Inside a water-cooled welding electrode, cold water goes out through a thin tube and comes back round it. This part holds the tube's end and keeps the two flows apart.

- Datum: end face of the electrode shank's tail, on the axis. Sizes run into the arm.
- Shank: a 10 mm socket, 9 deep, in that face; behind it an 8 mm bore with the tube in it.
- Tube: polyurethane, 5 mm outside, 3 inside. It must not pull out.
- Arm: a 12 mm chamber to 19, then a 10 mm reamed bore to 28, then an 8 mm bore to 35.
- Return port centred at 14.5, feed port at 32.5.
- At least 2 L/min, up to 4 bar supply, about 0.7 bar between feed and return.
- It stays with the shank when that is pulled out for service. 300 a year.

The return must get past the part at one end and be blocked at the other, and that gives the shape. I turn it from free-cutting brass, 32 mm long, which stands up to water.

A 10.05 mm foot presses 5 mm into the shank's socket, and an 11.5 mm collar stops it at the tail's face. Two flats 7 mm apart, milled across both, let the return through. A 6.5 mm neck leaves the chamber open at the return port.

The 9.9 mm head, 7 mm long, slides into the reamed bore and parts feed from return. It has no seal, so it leaks about 0.2 L/min at 0.7 bar when centred. I accept that, because the shank then comes out with a straight pull. A 1.5 mm chamfer finds the bore.

The tube is pushed 6 mm in, past a 4.6 mm lip that bites its outside, and stops against a shoulder. From there a 3.5 mm bore carries the feed, wider than the tube's own 3.

CAD program (OpenSCAD, mm):

```openscad
// Tube holder. Tube and holder are fitted to the shank on the bench, and go in with it.
//
// The tube is pushed past the barb, the knurled foot (its knurl isn't drawn) is pressed into the shank's tail, and the return passes the flats.
// The head slides into the arm's seat, and parts the feed from the return.
// z runs from the foot's end toward the arm; the brief's datum, the tail's end face, is at z = 5.

$fn = 96;
eps = 0.01;

LEAD = 0.5;
RUN = 0.05;
SHANK_TAIL = 11;
TAIL_SOCKET_D = 10;
HOLDER_D = 10;
HOLDER_END = 38;
HOLDER_FOOT = 5;
HOLDER_COLLAR = [11.5, 2];  // diameter, length
HOLDER_NECK = 6.5;
HOLDER_HEAD = 7;
HOLDER_FLATS = 7;
HOLDER_AT = SHANK_TAIL - HOLDER_FOOT;
HOLDER_L = HOLDER_END - HOLDER_AT;
TUBE_D = 5;
HOLDER_BORE = 3.5;
TUBE_SOCKET = 6;
BARB_D = 4.6;
BARB_RAMP = 3;
BARB_RELIEF = 2.65;

foot = TAIL_SOCKET_D + RUN;
head = HOLDER_D - 2 * RUN;
head_chamfer = 1.5;
barb = TUBE_SOCKET - BARB_RELIEF;
collar = HOLDER_COLLAR[0];
neck = HOLDER_FOOT + HOLDER_COLLAR[1];

// The half section of a round piece, through corners [diameter, z].
module section(corners) {
    polygon([for (c = corners) [c[0] / 2, c[1]]]);
}

module holder() {
    difference() {
        rotate_extrude()
            section([
                [TUBE_D + 0.2, 0],
                [foot - 2 * LEAD, 0],
                [foot, LEAD],
                [foot, HOLDER_FOOT],
                [collar, HOLDER_FOOT],
                [collar, neck],
                [HOLDER_NECK, neck],
                [HOLDER_NECK, HOLDER_L - HOLDER_HEAD],
                [head, HOLDER_L - HOLDER_HEAD],
                [head, HOLDER_L - head_chamfer],
                [head - 2 * head_chamfer, HOLDER_L],
                [HOLDER_BORE, HOLDER_L],
                [HOLDER_BORE, TUBE_SOCKET],
                [TUBE_D, TUBE_SOCKET],
                [TUBE_D, barb],
                [BARB_D, barb],
                [BARB_D, BARB_RAMP]
            ]);
        for (y = [-1, 1])
            translate([0, y * (HOLDER_FLATS + collar) / 2, neck / 2])
                cube([collar, collar, neck + 2 * eps], center = true);
    }
}

holder();
```
